- The height sensor of a stacker pulls a thin steel wire from the chassis up to the fork carriage. This piece is where the wire hooks on.
- Datum: the wire's vertical line.
- The carriage's flat steel back is 53 mm behind the wire.
- The wire must run plumb, or the reading drifts with height. Its hook needs a 6 mm hole.
- Pull: 20 N at most, over 2,914 mm of travel.
- On the way up it passes the lift cylinder's clamp, 48 mm to one side, and the mast's cross ties, 80 mm in front.
- Indoors; one per truck, 400 a year.

All this has to do is hold a hole 53 mm out from the carriage, right over the sensor. A flat tongue of 5 mm S235, laser-cut and welded on by its square end, is enough.

It is 24 mm wide and 63 mm long, so it clears the clamp by 36 mm and the ties by 70 mm. The pull of 20 N makes 1.1 N m at the weld and about 11 MPa, and the tip sinks by some 0.02 mm, which the height reading won't notice. Strength would allow thinner sheet, but 5 mm is easy to weld to a heavy plate and stands a knock.

The free end is rounded at 10 mm so that nothing snags on it, and 7 mm of metal remains in front of the hole.

The part in FreeCAD (millimetres):

```python
"""Wire lug. X runs back from the truck's bumper and Z up from the floor, with the forks down; the wire's line is at x = 385, y = 0. Only HEIGHT_ENCODER has its y from the truck's middle, where this line is at -100."""

import FreeCAD as App
import Part
from FreeCAD import Vector

PLATE_TOP = 328
CARRIAGE_X = 438

HEIGHT_ENCODER = Vector(385, -100, PLATE_TOP)

lug = Part.makeBox(CARRIAGE_X - 375, 24, 5, Vector(375, -12, 430))
corners = [e for e in lug.Edges
           if abs(e.CenterOfMass.x - 375) < 0.01 and abs(abs(e.CenterOfMass.y) - 12) < 0.01]
lug = lug.makeFillet(10, corners)
lug = lug.cut(Part.makeCylinder(6 / 2, 5, Vector(HEIGHT_ENCODER.x, 0, 430)))

result = lug
Part.show(result)
```
